This part carries the rolling cradle of a bevel gear cutter. Measure from the cradle axis and the plane of the blade tips; "behind" is away from the work.

- Two taper roller bearings, back to back: 800 x 980 x 82, lying 290 to 372 mm behind; 750 x 920 x 78, lying 622 to 700 mm behind. Each cup enters from the nearer end and is oiled from above.
- Flat bed deck 622 mm below the axis, with an oil return hole of 32 mm, 495 behind and 490 toward the operator.
- Front ring on twelve M12 and two 12 mm dowels, circle 1030. Rear drive case on twelve M16 and two 12 mm dowels, circle 1090; its oil drains forward through this part.
- Oil manifold 160 x 48 on the operator's side, 190 above the axis, 495 behind.

The cut puts 5 kN on the blades in any direction. Stiffness counts most. It is lifted by crane; 30 a year.

The cut overhangs the bearings, so when it pushes square to the axis the front seat takes 5 x 661 / 330 = 10 kN and the rear one 5 kN. I make a closed box in GJL-300, which is stiff and damps well. A foam pattern gives the hollow without core boxes.

The box is 1140 mm wide with 28 mm side walls and 45 mm end walls. Each cup sits in a deep ring boss, tied by ribs to all four walls; the front ribs are 320 mm wide because that end carries more. Shoulders 14 mm high stop the cups from inside, and the seats are bored 0.08 mm under size to grip them.

The 50 mm thick foot is 1290 mm wide, so its eight M24 screws stand outside the walls, where a key reaches them. It runs 100 mm past the rear face, under the drive case. Two 16 mm dowels fix its place. All dowel holes, those for ring and case too, are reamed through both pieces at once, after these are clocked true. Drilled ports lead oil from the top to the back of each cup, and two M24 threads take lifting eyes.

The part in FreeCAD (millimetres):

```python
"""Cradle housing, about the cradle axis: z = 0 is the plane of the blade tips, z runs toward the work, y up, x away from the operator.

What passes through IN_CRADLE is placed in the machine's axes: from the floor under that origin, x toward the work, y away from the operator, z up.
"""

import FreeCAD as App
import Part
from FreeCAD import Vector

# screws are (d, length, grip, places): a place is the seat of a head, its z toward the head; the thread begins grip below it
# bearings are (outside, width)
# holes are (d, depth, places, mouth): a place is a hole's mouth, its z looking out; mouth is the thread there
# threads are (d, pitch, depth)
FLIP = App.Placement(Vector(0, 0, 0), App.Rotation(Vector(1, 0, 0), 180))
RIGHT = Vector(1, 0, 0)
FRONT = Vector(0, -1, 0)
BACK = Vector(0, 1, 0)


def pos(x, y, z):
    return App.Placement(Vector(x, y, z), App.Rotation())


def facing(at, way):
    """A frame whose z looks along way; its y runs along the z of the axes that it is placed in."""
    return App.Placement(Vector(*at), App.Rotation(Vector(-way.y, way.x, 0), Vector(0, 0, 1), way, "ZXY"))


def circle_of(diameter, count, z, start=0, turn=App.Placement()):
    places = []
    for k in range(count):
        spin = App.Placement(Vector(0, 0, z), App.Rotation(Vector(0, 0, 1), start + 360 * k / count))
        places.append(spin * pos(diameter / 2, 0, 0) * turn)
    return places


def grid_of(xs, ys, z):
    return [pos(x, y, z) for x in xs for y in ys]


def both(half):
    return -half, half


def moved(frame, screws):
    d, length, grip, places = screws
    return d, length, grip, [frame * place for place in places]


def tight(d):
    """The interference of a bearing ring or seal of that diameter in its seat."""
    return 0.03 if d <= 80 else 0.04 if d <= 200 else 0.08


def pin_holes(d, depth, pins):
    """Reamed holes that grip pins; a pin's place is its lower end."""
    return d - PIN_FIT, depth, [pin * pos(0, 0, depth) for pin in pins]


PIN_FIT = 0.02
PITCH = {4: 0.7, 5: 0.8, 6: 1, 8: 1.25, 10: 1.5, 12: 1.75, 16: 2, 20: 2.5, 24: 3}
CLEAR = {4: 4.5, 5: 5.5, 6: 6.6, 8: 9, 10: 11, 12: 13.5, 16: 17.5, 20: 22, 24: 26}
M10X1 = (10, 1, 11)
LEAD_IN = 2
AXIS_HEIGHT = 1230
BED_TOP = 608
CRADLE = facing((0, 0, AXIS_HEIGHT), RIGHT)
HOUSING_Z, HOUSING_HALF, HOUSING_CROWN, HOUSING_WALL = (-700, -290), 570, 250, 28
HOUSING_FLOOR = BED_TOP - AXIS_HEIGHT
FOOT_Z, FOOT_HALF, FOOT_THICK = (-800, HOUSING_Z[1]), 645, 50
HOUSING_SCREWS = (24, 90, FOOT_THICK, grid_of((-750, -610, -480, -345), both(608), BED_TOP + FOOT_THICK))
HOUSING_DOWELS = [pos(-680, -608, BED_TOP - 30), pos(-412, 608, BED_TOP - 30)]
HOUSING_EYES = (24, 36, 0, grid_of([sum(HOUSING_Z) / 2], both(240), AXIS_HEIGHT + HOUSING_HALF))
FRONT_BEARING, REAR_BEARING = (980, 82), (920, 78)  # back to back, preloaded
CUP_SHOULDER = 14  # its height behind each cup
FRONT_RING_BOLTS = 1030
FRONT_RING_SCREWS = (12, 45, 26, circle_of(FRONT_RING_BOLTS, 12, HOUSING_Z[1] + 26, 15))
RING_DOWEL = (12, 50)
RING_DOWEL_SUNK = 20
FRONT_RING_DOWELS = circle_of(FRONT_RING_BOLTS, 2, HOUSING_Z[1] - RING_DOWEL_SUNK)
CASE_STEPS = [(1130, -730), (1050, -790), (800, -955)]  # the drive case from the housing's back
CASE_SCREWS = (16, 55, 30, circle_of(1090, 12, CASE_STEPS[0][1], 15, FLIP))
CASE_DOWELS = circle_of(1090, 2, HOUSING_Z[0] + RING_DOWEL_SUNK, 0, FLIP)
PAD = 4  # height of a machined pad on a casting
MANIFOLD_AT = facing((sum(HOUSING_Z) / 2, -HOUSING_HALF - PAD, 1420), FRONT)
MANIFOLD = (160, 48, 30)
MANIFOLD_SCREWS = (6, 40, MANIFOLD[2], grid_of(both(60), [-16], MANIFOLD[2]))
BEARING_PORTS = [(9, HOUSING_HALF - outside / 2 + CUP_SHOULDER + 1, [facing((0, HOUSING_HALF, z), BACK)], M10X1)  # the oil runs down each cup's back onto the rollers' small ends
                 for outside, z in ((REAR_BEARING[0], HOUSING_Z[0] + REAR_BEARING[1] + 2), (FRONT_BEARING[0], HOUSING_Z[1] - FRONT_BEARING[1] - 2))]
REAR_DRAIN = (20, 100, [pos(0, -484, HOUSING_Z[0]) * FLIP])
OIL_RETURN_AT = pos(sum(HOUSING_Z) / 2, -490, BED_TOP)
OIL_RETURN = 32
IN_CRADLE = CRADLE.inverse()
HOUSING_TAPS = [FRONT_RING_SCREWS, CASE_SCREWS, moved(IN_CRADLE, HOUSING_EYES), moved(IN_CRADLE * MANIFOLD_AT, MANIFOLD_SCREWS)]
HOUSING_HOLES = [*BEARING_PORTS, REAR_DRAIN, pin_holes(RING_DOWEL[0], RING_DOWEL_SUNK, FRONT_RING_DOWELS + CASE_DOWELS),
                 (OIL_RETURN, HOUSING_WALL + 2, [IN_CRADLE * OIL_RETURN_AT * FLIP]),
                 (16, FOOT_THICK, [IN_CRADLE * dowel * pos(0, 0, 80) for dowel in HOUSING_DOWELS])]


def block(x, y, z, r=0, along=Vector(0, 0, 1)):
    """A box between limits, its edges along one axis rounded."""
    box = Part.makeBox(x[1] - x[0], y[1] - y[0], z[1] - z[0], Vector(x[0], y[0], z[0]))
    if r:
        box = box.makeFillet(r, [e for e in box.Edges if abs(e.tangentAt(e.FirstParameter).dot(along)) > 0.9])
    return box


def rod(d, z, place=App.Placement()):
    """A cylinder between two heights, at a place."""
    return Part.makeCylinder(d / 2, z[1] - z[0], Vector(0, 0, z[0])).transformed(place.toMatrix())


def turned(start, *steps):
    """A stepped bore from z = start; each step is (diameter, z at which it ends)."""
    points, z = [Vector(0, 0, start)], start
    for d, end in steps:
        points += [Vector(d / 2, 0, z), Vector(d / 2, 0, end)]
        z = end
    points += [Vector(0, 0, z), points[0]]
    return Part.Face(Part.makePolygon(points)).revolve(Vector(0, 0, 0), Vector(0, 0, 1), 360)


def core_of(d, pitch):
    """The stock drill for a thread's core hole."""
    return round(d - pitch, 1) if d - pitch <= 13 else round(2 * (d - pitch)) / 2


def drill(d, length, grip, places):
    """Clearance holes."""
    return [rod(CLEAR[d], (-grip, 0), place) for place in places]


def tap(d, length, grip, places):
    """Tapped holes two pitches past the tips, their core holes three pitches further."""
    core, deep, deeper = core_of(d, PITCH[d]), -length - 2 * PITCH[d], -length - 5 * PITCH[d]
    holes = []
    for place in places:
        holes += [rod(d, (deep, -grip), place), rod(core, (deeper, deep), place)]
    return holes


def drilled(d, depth, places, mouth=None):
    """Plain holes and ports; a port's thread is as wide as its mouth, and the hole goes on as its core."""
    holes = []
    for place in places:
        top = 0
        if mouth:
            top = -mouth[2]
            holes.append(rod(mouth[0], (top, 0), place))
        holes.append(rod(d, (-depth, top), place))
    return holes


def lead_in(d, mouth):
    """Chamfers the mouth of a bore."""
    cone = Part.makeCone(d / 2 - 1, d / 2 + LEAD_IN, LEAD_IN + 1, Vector(0, 0, -LEAD_IN - 1))
    return cone.transformed(mouth.toMatrix())


def housing_block(z, inset=0):
    """The housing's outline between two heights, its upper corners rounded."""
    half, floor = HOUSING_HALF - inset, HOUSING_FLOOR + inset
    box = block(both(half), (floor, half), z)
    crown = [e for e in box.Edges if e.BoundBox.ZLength > 1 and e.CenterOfMass.y > 0]
    return box.makeFillet(HOUSING_CROWN - inset, crown)


def housing_casting():
    back, front = HOUSING_Z
    front_outside, front_width = FRONT_BEARING
    rear_outside, rear_width = REAR_BEARING
    front_seat, rear_seat = front - front_width, back + rear_width

    casting = housing_block(HOUSING_Z)
    casting = casting.fuse(block(both(FOOT_HALF), (HOUSING_FLOOR, HOUSING_FLOOR + FOOT_THICK), FOOT_Z, r=20, along=Vector(0, 1, 0)))
    casting = casting.removeSplitter()

    room = housing_block((back + 45, front - 45), HOUSING_WALL)  # cored room
    for outside, z, rib in ((front_outside, (front_seat - 20, front), 320), (rear_outside, (back, rear_seat + 20), 32)):  # bearing bosses, tied to the four walls
        room = room.cut(rod(outside + 90, z))
        room = room.cut(block(both(rib / 2), (HOUSING_FLOOR, HOUSING_HALF), z))
        room = room.cut(block(both(HOUSING_HALF), both(rib / 2), z))

    bore = turned(back, (rear_outside - tight(rear_outside), rear_seat), (rear_outside - 2 * CUP_SHOULDER, rear_seat + 30),
                  (front_outside - 2 * CUP_SHOULDER, front_seat), (front_outside - tight(front_outside), front))
    casting = casting.cut(bore).cut(room)

    pads = [rod(70, (-70, 0), IN_CRADLE * place) for place in HOUSING_EYES[3]]
    pad = block(both(MANIFOLD[0] / 2), both(MANIFOLD[1] / 2), (-PAD, 0), r=6)
    pads.append(pad.transformed((IN_CRADLE * MANIFOLD_AT).toMatrix()))
    return casting.multiFuse(pads).removeSplitter()


housing = housing_casting()
housing = housing.cut([
    lead_in(FRONT_BEARING[0], pos(0, 0, HOUSING_Z[1])),
    lead_in(REAR_BEARING[0], pos(0, 0, HOUSING_Z[0]) * FLIP),
])
holes = drill(*moved(IN_CRADLE, HOUSING_SCREWS))
for hole in HOUSING_HOLES:
    holes += drilled(*hole)
for screws in HOUSING_TAPS:
    holes += tap(*screws)

result = housing.cut(holes).removeSplitter()
Part.show(result)
```
